A motor's power cable leaves through a plastic cover, and the gap round it has to be closed against dust and splashes. 3,000 a year are needed.

Heights are from the flat gasket on which the cover stands:
- Cable: 6.5 mm round, its axis at 6 mm, parallel to the gasket.
- Wall: 1.5 mm thick, leaning inward by 1° as it rises. Its opening is an arch 9 mm wide, round above and open down to the gasket, 0.3 mm wider a side at the foot.
- A cable tie on the jacket, inside the cover, bears on the piece when the cable is pulled. A push on the cable must not drive it inward.
- The cover is lowered over piece and cable together.
- The motor's skin reaches about 100 °C.

Silicone stands 100 °C and stays soft enough to seal on cable, wall and gasket at once. The bush is pressed in a mould, and its outer lip is stripped out of the undercut.

Its section follows the opening, an arch with a flat foot, but is 0.3 mm larger on each side, so that lowering the cover squeezes it onto the cable. The bore is 6.5 mm, the cable's own size; the squeeze does the sealing.

Inside the wall, a flange 11.2 mm wide and 2.2 mm thick overlaps the opening by 1.1 mm a side and takes the tie's pull. Outside, a lip 10.4 mm wide overlaps by 0.7 mm and resists a push. The groove between them is 1.9 mm wide, which leaves the 1.5 mm wall 0.2 mm of play on each face at its foot. At the flange's top, 11.6 mm up, the wall has leaned in by 11.6 × tan 1° = 0.2 mm: the play inside is used up and that outside has grown to about 0.4 mm, so the wall still drops in.

CAD program (OpenSCAD, mm):

```openscad
// Cable bush. z = 0 is the gasket's top; x runs outward along the cable from the
// middle of the cover's length, and the wall's foot lies at x = 11 to 12.5. The cover
// squeezes it on the cable; its flange takes the stop tie's pull, and its lip a push.

$fn = 96;
eps = 0.01;

COVER_L = 25;
COVER_WALL = 1.5;
BUSH_W = 9;
BUSH_H = 6;
BUSH_NOSE = 2;
BUSH_FLANGE_W = 11.2;
BUSH_FLANGE_T = 2.2;
BUSH_SQUEEZE = 0.3;
BUSH_LIP_W = 10.4;
BUSH_WALL_PLAY = 0.2;
POWER_CABLE_D = 6.5;

BUSH_FLANGE_X = COVER_L / 2 - COVER_WALL - BUSH_WALL_PLAY;
BUSH_LIP_X = COVER_L / 2 + BUSH_WALL_PLAY;
BUSH_LIP_T = BUSH_NOSE - BUSH_WALL_PLAY;

// The cable bush's section: round above, flat on the gasket.
module arch(width, foot = 0) {
    translate([0, BUSH_H])
        circle(d = width);
    polygon([
        [-width / 2 - foot, 0],
        [width / 2 + foot, 0],
        [width / 2, BUSH_H],
        [-width / 2, BUSH_H]
    ]);
}

// A length of the bush, from x outward.
module segment(width, x, length) {
    translate([x, 0, 0])
        rotate([90, 0, 90])
            linear_extrude(length)
                arch(width, 0.3);
}

module bush() {
    difference() {
        union() {
            // The neck in the wall runs a little into the flange and the lip.
            segment(BUSH_W + 2 * BUSH_SQUEEZE, BUSH_FLANGE_X - eps, BUSH_LIP_X - BUSH_FLANGE_X + 2 * eps);
            segment(BUSH_FLANGE_W, BUSH_FLANGE_X - BUSH_FLANGE_T, BUSH_FLANGE_T);
            segment(BUSH_LIP_W, BUSH_LIP_X, BUSH_LIP_T);
        }
        translate([0, 0, BUSH_H])
            rotate([0, 90, 0])
                cylinder(d = POWER_CABLE_D, h = COVER_L / 2 + BUSH_NOSE + 1);
    }
}

bush();
```
